Please design a hand knob for the helium refill valve on a compressor's front panel. The operator opens the valve slowly by up to three turns and shuts it finger-tight, with about 0.5 N m.

The datum is the outer end of the valve's stem, with the valve shut. The stem is round, 5 mm in diameter, and stands 15 mm out of a gland nut. It has a flat 2 mm from its axis and 6.35 mm long, whose middle lies 7.5 mm behind the end. Opening moves the stem outward by 2.25 mm. The knob turns with the stem and must never touch the gland nut, even if the seat wears a little.

To the left, 54 mm away, is the filling connection, where a spanner is used; stay within 25 mm of the stem's axis. The room is at 10 to 38 °C. We make 400 units a year.

The knob must give a fine feel by hand and stay on a thin stem. At 400 a year a mould would not pay, so I turn it from black acetal rod, which cuts cleanly and needs no finish.

The grip is a disc 33 mm across and 7 mm thick with rounded edges. Two fingers need only 0.5 / 0.033 = 15 N each, and 37 mm stay free up to the axis of the filling connection.

Behind it a 17 mm hub takes the stem in a blind 5 mm bore, so the front face stays closed. The bore is 12 mm deep. With the stem at its floor, the hub ends 3 mm before the gland nut, which leaves room for wear of the seat.

An M3 set screw presses on the stem's flat, 4.5 mm from the hub's end. The hub's wall is 6 mm thick there. That gives the thread twice its diameter in length, which a plastic thread needs.

The part in CadQuery (millimetres):

```python
"""Refill knob. z runs outward along the stem's axis; with the valve shut, the stem's outer end lies at z = 39."""

import cadquery as cq

STEM_D = 5
STEM_END = 39
KNOB_D, KNOB_T, KNOB_FACE, KNOB_HUB_D, KNOB_HUB_FROM, KNOB_SCREW_Z = 33, 7, 43.5, 17, 27, 31.5


def drill(d, z0, depth):
    """A blind hole that ends in the drill's point."""
    return (
        cq.Workplane("XZ", origin=(0, 0, z0))
        .polyline([(0, 0), (d / 2, 0), (d / 2, depth), (0, depth + 0.3 * d)])
        .close()
        .revolve(360, (0, 0), (0, 1))
    )


def disc(d, z0, z1):
    return cq.Workplane("XY", origin=(0, 0, z0)).circle(d / 2).extrude(z1 - z0)


knob = (
    disc(KNOB_D, KNOB_FACE - KNOB_T, KNOB_FACE)
    .edges("%CIRCLE")
    .fillet(1)
    .union(disc(KNOB_HUB_D, KNOB_HUB_FROM, KNOB_FACE - KNOB_T))
    .cut(drill(STEM_D, KNOB_HUB_FROM, STEM_END - KNOB_HUB_FROM))
)
screw = cq.Workplane("XZ", origin=(0, 0, KNOB_SCREW_Z)).circle(3 / 2).extrude(KNOB_HUB_D / 2)

result = knob.cut(screw)
```
